In a benchtop spectrophotometer a diffraction grating turns to select the wavelength. We need the part that carries it on its swinging arm.

Datum: the vertical shaft axis, at the arm's flat top.
- **Grating:** glass, 30 wide, 28 high, 6 thick, 13 g. Its front face must contain the shaft axis, with its centre 35 mm up. Light arrives and leaves 20 degrees either side of the instrument's middle line, so nothing may stand before the face.
- **Arm:** flat over 15 mm to each side, 15 in front of the axis and 10 behind. It has two M3 threads, 4 mm either side of the middle and 7.5 in front.
- **Setting:** roll and pitch are adjusted once at assembly and must then stay put.
- **Room:** the arm turns 48 degrees, and foam stands 25 mm behind the axis. Keep everything within that radius.

It works in a dark, closed case at 5 to 40 °C. We build 2,000 a year.

The job is to hold the glass with its face on the axis, and to let it tilt a little before it is locked. One section does this across the full 30 mm width, so I saw it from an aluminium extrusion, drill it and anodise it black against stray light.

The 4 mm upright starts 6 mm behind the axis, which brings the face of the 6 mm glass onto it. A ledge 20 mm above the underside sets the height. It is 4 mm deep and so ends 2 mm behind the face, out of the light.

Three M3 jack screws in the foot stand on the arm and leave a 1 mm gap for tilting. The two locking screws pass through 3.4 mm holes inside the jacks' triangle, so tightening them presses all three jacks down. With a 27 mm foot, the farthest corner swings at 22.7 mm, inside the 25 mm allowed.

CAD program (build123d, mm):

```python
"""Grating holder. Its origin is on the shaft axis at the foot's underside, 1 mm above the arm's top; the grating faces -Y."""

from build123d import *

THICK = 2
CHASSIS_Z = 19
FLOOR = CHASSIS_Z + THICK
CLEAR_M3 = 3.4
BEAM_Z = 108
LEG = 30
BASE_T = 6
DECK = FLOOR + LEG + BASE_T
BEAM = BEAM_Z - DECK
MIRROR_T = 6
ARM_T = 8
ARM_UP = 8
GRATING_W, GRATING_H, GRATING_ANGLE, LEDGE = 30, 28, (50, 27, 4), (4, 3)
HOLDER_HOLES, JACKS, JACK_GAP = [(-4, -7.5), (4, -7.5)], [(-11, -4), (11, -4), (0, -13)], 1  # three jack screws set roll and pitch, two screws lock them
DOWN = (Align.CENTER, Align.CENTER, Align.MAX)


def holes(points, d, plane=Plane.XY, depth=None):
    """Round holes about a plane: depth into it, or 12 to each side."""
    with Locations(plane), Locations(*points):
        Cylinder(d / 2, depth or 24, align=DOWN if depth else Align.CENTER, mode=Mode.SUBTRACT)


def upright(x0, x1, z0, z1):
    return [(x0, z0), (x1, z0), (x1, z1), (x0, z1)]


def angle_section(high, foot, t):
    with BuildSketch() as section:
        Polygon((t, 0), (t, high), (0, high), (0, t), (t - foot, t), (t - foot, 0), align=None)
    return section.face()


HOLDER_UP = ARM_T + JACK_GAP


def holder_section():
    """An angle with a ledge, which stands the grating square."""
    ledge = BEAM - GRATING_H / 2 - ARM_UP - HOLDER_UP
    with BuildSketch() as section:
        add(angle_section(*GRATING_ANGLE))
        Polygon(*upright(-LEDGE[0], 1, ledge - LEDGE[1], ledge), align=None)
    return section.face()


with BuildPart() as holder:
    extrude(Pos(0, MIRROR_T) * (Plane.YZ * holder_section()), GRATING_W / 2, both=True)
    holes(HOLDER_HOLES, CLEAR_M3)
    holes(JACKS, 3)

result = holder.part
```
